A flat servo sits in a thin plastic wing skin, and needs a pocket that holds it from inside. The servo's case is 34 × 36 × 15 mm. Two lugs, 2.5 mm thick at mid-height, have holes 47 mm apart lengthwise and 12 mm across, and make it 54 mm long. The skin has an opening of 63 × 43 mm; a cover of 61.6 × 41.6 mm lies in it, and clamps the lugs from below with 2.2 mm tapping screws. A lead leaves at the end away from the arm. At stall the 22 mm arm pushes with 136 N. Keep within 18 mm above the skin. An aircraft has four of this hand, one of them glued by its roof under a shelf in the tail: 240 a year.

A closed pocket with bosses inside and a flange outside is easy to sinter and awkward to machine. PA12 also takes the tapping screws directly. 240 a year is still few for a mould.

The pocket is 58 × 38 mm inside, which takes the 54 mm servo. Walls are 2 mm, and the cover lies 0.1 mm below their edges, so that it bears on the lugs; the roof is 1.2 mm. It stands 16.4 mm high over a depth of 15.2 mm, so the 15 mm case just clears.

A flange of 70 × 50 mm, 1.5 mm thick, is glued round the skin's opening. Outside the opening it offers about 790 mm², so 136 N is a light load on the glue. Two 7 mm bosses come down from the roof to the lugs, with 1.8 mm pilot holes. Cover and bosses pinch the lugs between them, so the same screws hold cover and servo. A window of 10 × 7.5 mm in the end wall lets the lead out.

CAD program (CadQuery, mm):

```python
"""Right servo frame, drawn as the left one and mirrored at the end.

z = 0 is the servo's mid-height; the flange's glued face, on the skin, is z = -7.5.
"""

import cadquery as cq

SERVO_HALF = 7.5
SERVO_LUGS = ((-45, 9), (2, 21))
SERVO_BAY = (-50, 8, -10, 28)  # x and y of the pocket, about the servo's arm


def servo_frame():
    """A pocket that is bonded over an opening in the lower skin."""
    x0, x1, y0, y1 = SERVO_BAY
    frame = cq.Workplane("XY")
    for margin, high in (6, 1.5), (2, 2 * SERVO_HALF + 1.4):
        frame = frame.union(
            cq.Workplane("XY", origin=((x0 + x1) / 2, (y0 + y1) / 2, -SERVO_HALF))
            .box(x1 - x0 + 2 * margin, y1 - y0 + 2 * margin, high, centered=(True, True, False))
            .edges("|Z")
            .fillet(3)
        )
    pocket = cq.Workplane("XY", origin=(x0, y0, -10)).box(
        x1 - x0, y1 - y0, SERVO_HALF + 0.2 + 10, centered=False
    )
    lugs = (
        cq.Workplane("XY", origin=(0, 0, 1.25))
        .pushPoints(SERVO_LUGS)
        .circle(7 / 2)
        .extrude(SERVO_HALF + 1 - 1.25)
    )
    screws = cq.Workplane("XY").pushPoints(SERVO_LUGS).circle(1.8 / 2).extrude(20)
    lead = cq.Workplane("XY", origin=(x0 - 7, -7, -3.5)).box(8, 10, 7.5, centered=False)  # for the lead
    return frame.cut(pocket).union(lugs).cut(screws).cut(lead)


result = servo_frame().mirror("YZ")
```
